Three ball screws move the axes of a seam welder head, each driven by a stepper motor through a coupling. This block joins the motor to the plate that holds the screw's bearing. Datum: the plate's outer face, on the screw's axis.

- Plate: a seat 50 mm across and 2.5 mm deep, and M5 threads on a 47.14 mm square.
- Motor: NEMA 23, with a 38.1 mm pilot and M5 holes on the same square. Its shaft stands out 21 mm and must fill the coupling's 11 mm hub.
- Coupling: 25 mm across, from 1 to 33 mm off the plate. Its clamp screws, 6.5 and 27.5 mm off the plate and 8 mm beside the axis, must be reached with the motor on.
- The motor's axis may lie 0.1 mm off the seat's.
- Two motors sit side by side, 70 mm apart.
- The motor weighs 0.7 kg and holds 0.7 N m.
- Yearly need: 90.

The coupling sets the length. Its hub ends 33 mm off the plate, and 10 mm of the motor's shaft stays outside it, so the block is 43 mm long.

It is milled from 6061-T6, 60 mm square, which leaves 10 mm between neighbouring blocks.

- **Centring.** A register of 49.9 x 2 mm enters the plate's seat without touching its bottom, and a 38.2 mm bore takes the motor's pilot. Each fit has 0.1 mm of play across, so the motor's axis is at most 0.1 mm off the seat's. The same bore leaves 6.6 mm round the coupling.
- **Screws.** Four 5.5 mm holes run right through, so one set of long M5 screws clamps motor and block to the plate. Their outer walls are 3.7 mm.
- **Access.** A 28 mm hole in one side, centred 19 mm from the plate, opens the way to the clamp screws. The one nearer the plate lies just outside its rim and needs a ball-ended key held aslant.

The part in OpenSCAD (millimetres):

```openscad
// Motor block.

$fn = 96;

BLOCK = 60;
BLOCK_L = 43;
ACCESS_D = 28;
ACCESS_AT = 19;
REGISTER_D = 50;  // centres a motor block on its plate
REGISTER_H = 2;
NEMA23_PITCH = 47.14;
NEMA23_PILOT = 38.1;
CLEAR_M5 = 5.5;
PILOT_PLAY = 0.1;  // round a bought unit's pilot
LEAD_IN = 0.5;
CHAMFER = 1;
eps = 0.01;

// A square with chamfered corners, centred on the origin.
module chamfered_square(w, c) {
    hull() {
        square([w, w - 2 * c], center = true);
        square([w - 2 * c, w], center = true);
    }
}

// A bore upward from the origin, with a lead-in at each end.
module bore_through(d, thick, edge = LEAD_IN) {
    translate([0, 0, -eps])
        cylinder(d = d, h = thick + 2 * eps);
    translate([0, 0, -eps])
        cylinder(r1 = d / 2 + edge + eps, r2 = d / 2 - eps, h = edge + 2 * eps);
    translate([0, 0, thick - edge - eps])
        cylinder(r1 = d / 2 - eps, r2 = d / 2 + edge + eps, h = edge + 2 * eps);
}

difference() {
    union() {
        translate([0, 0, -BLOCK_L])
            linear_extrude(BLOCK_L)
                chamfered_square(BLOCK, CHAMFER);
        translate([0, 0, -eps])
            cylinder(d = REGISTER_D - PILOT_PLAY, h = REGISTER_H + eps);
    }

    // NEMA 23 pilot
    translate([0, 0, -BLOCK_L])
        bore_through(NEMA23_PILOT + PILOT_PLAY, BLOCK_L + REGISTER_H);

    for (i = [-1, 1], k = [-1, 1])
        translate([i * NEMA23_PITCH / 2, k * NEMA23_PITCH / 2, -BLOCK_L - eps])
            cylinder(d = CLEAR_M5, h = BLOCK_L + 2 * eps);

    // the way to the coupling's screws
    translate([0, 0, -ACCESS_AT])
        rotate([0, 90, 0])
            cylinder(d = ACCESS_D, h = BLOCK / 2 + eps);
}
```
